This band closes an air-driven training glove round the wrist and is the piece to which the rest of the glove is sewn.

- Wrist with room for comfort: about 73 mm wide and 37 mm deep, its flat back 57 mm across.
- The hand's back panel is sewn along the front edge, over those 57 mm. The thumb's panel is sewn to the thumb side.
- A strap 39 mm wide lies on top, round the little finger's side, and later hooks onto the band's outside under the wrist.
- One hook patch, 28 mm along the arm, 18 mm round the wrist and 0.5 mm thick, is available for closing.
- The wearer opens and closes it with the other hand. It lies on skin for an hour a day.
- 20,000 a year, with outlines that change with glove size.

The band has to grip hook tape anywhere on its outside and be soft inside, so I take 2 mm neoprene with a loop face. It is one flat blank, about 245 mm long, which takes its curve in sewing. A computer-guided knife cuts it, because another glove size then needs only another outline, not another die. A laser would save the die too, but neoprene contains chlorine, and burning it gives off hydrogen chloride, which harms the lungs and corrodes the machine.

It is 41 mm wide, so it shows 1 mm beyond the strap on both sides. From the flat back both ends run down the sides and meet under the wrist, where the other hand can reach them. The thumb-side flap closes over the other one. They overlap by 35 mm, nearly twice the patch's 18 mm, which leaves room to adjust. The inner flap lies 2.5 mm higher than the outer one: 2 mm for cloth and 0.5 for the patch. Both ends are rounded, so no corner lifts.

The model, in CadQuery:

```python
"""Wrist band."""

import cadquery as cq

CLOTH_T, HOOK_T = 2, 0.5
BAND_REAR, BAND_FRONT, BAND_RIGHT, BAND_LEFT, SHOULDER_R = -19, 22, -23, 34, 10
BAND_DEPTH, LEFT_R, RIGHT_R, FLAP_L, FLAP_END = 44, 28, 12, 24, 12

BAND_X, BAND_W = (BAND_REAR + BAND_FRONT) / 2, BAND_FRONT - BAND_REAR
LAP = CLOTH_T + HOOK_T

# The band's right flap closes over its left one.
left_wall, right_wall = BAND_LEFT + SHOULDER_R, BAND_RIGHT - SHOULDER_R
left_z, right_z = LAP - BAND_DEPTH, -BAND_DEPTH  # outer faces of the flaps
left_bend, right_bend = left_wall - LEFT_R, right_wall + RIGHT_R
left_end, right_end = left_bend - FLAP_L, right_bend + FLAP_L

band = (
    cq.Workplane("YZ")
    .workplane(offset=BAND_REAR)
    # outer face, from the left flap round to the right one
    .moveTo(left_end, left_z)
    .lineTo(left_bend, left_z)
    .tangentArcPoint((left_wall, left_z + LEFT_R), relative=False)
    .lineTo(left_wall, -SHOULDER_R)
    .tangentArcPoint((BAND_LEFT, 0), relative=False)
    .lineTo(BAND_RIGHT, 0)
    .tangentArcPoint((right_wall, -SHOULDER_R), relative=False)
    .lineTo(right_wall, right_z + RIGHT_R)
    .tangentArcPoint((right_bend, right_z), relative=False)
    .lineTo(right_end, right_z)
    # inner face, back again
    .lineTo(right_end, right_z + CLOTH_T)
    .lineTo(right_bend, right_z + CLOTH_T)
    .tangentArcPoint((right_wall + CLOTH_T, right_z + RIGHT_R), relative=False)
    .lineTo(right_wall + CLOTH_T, -SHOULDER_R)
    .tangentArcPoint((BAND_RIGHT, -CLOTH_T), relative=False)
    .lineTo(BAND_LEFT, -CLOTH_T)
    .tangentArcPoint((left_wall - CLOTH_T, -SHOULDER_R), relative=False)
    .lineTo(left_wall - CLOTH_T, left_z + LEFT_R)
    .tangentArcPoint((left_bend, left_z + CLOTH_T), relative=False)
    .lineTo(left_end, left_z + CLOTH_T)
    .close()
    .extrude(BAND_W)
)


def round_end(y, z, side):
    """The half-elliptic end of a flap, pointing to the given side along y."""
    outline = (
        cq.Sketch()
        .ellipse(BAND_W / 2, FLAP_END)
        .push([(0, side * FLAP_END / 2)])
        .rect(BAND_W, FLAP_END, mode="i")
        .reset()
    )
    return cq.Workplane("XY", origin=(BAND_X, y, z)).placeSketch(outline).extrude(CLOTH_T)


result = band.union(round_end(left_end, left_z, -1)).union(round_end(right_end, right_z, 1))
```
